A robot arm's turret turns just above a base plate. Coffee and wash water can creep under its skirt, while grease and belt dust inside must not get out. A fixed barrier is needed between the two.

Measured from the swing axis and the plate's top:

- The skirt's inside is at about radius 99.5 mm, and its lower edge 2 mm up.
- Fixed stop pins inside reach out to radius 93 mm.
- A drip nose on the turret lets liquid fall from radius 97.1 mm outward; this must land outside the barrier.
- No load, but daily wiping with water.
- 60 pieces a year.

Only a narrow ring fits: from radius 93 mm at the pins to 97.1 mm at the drip nose. A bore of 188 mm leaves 1 mm round the pins. An outside of 192 mm leaves about 3.5 mm to the skirt, 1.1 mm to the drip nose and a wall of 2 mm. With 194 mm, only 0.1 mm would be left to the drip nose, and as the ring has no seat that centres it, it could end up under the falling drops. The ring is bonded while drawn against 1 mm shims on the outer side of the pins, which centre it.

The ring is 5 mm high, so it rises 3 mm above the skirt's lower edge. Water that splashes under the skirt meets a wall instead of a straight way in.

Laser-cut acrylic suits this: the sheet's thickness gives the height, both diameters are cut in one set-up, and the material does not rust. Black sheet needs no paint. The plain lower face is bonded to the plate with silicone, which also seals the joint.

The part in CadQuery (millimetres):

```python
"""Kerb. Bonded to the plate with silicone just inside the turret's skirt, it keeps spills and wash water out, and grease and belt dust in."""

import cadquery as cq

KERB = (192, 188, 5)  # outside, bore, height


def tube(outside, bore, length):
    return cq.Workplane("XY").circle(outside / 2).circle(bore / 2).extrude(length)


result = tube(*KERB)
```
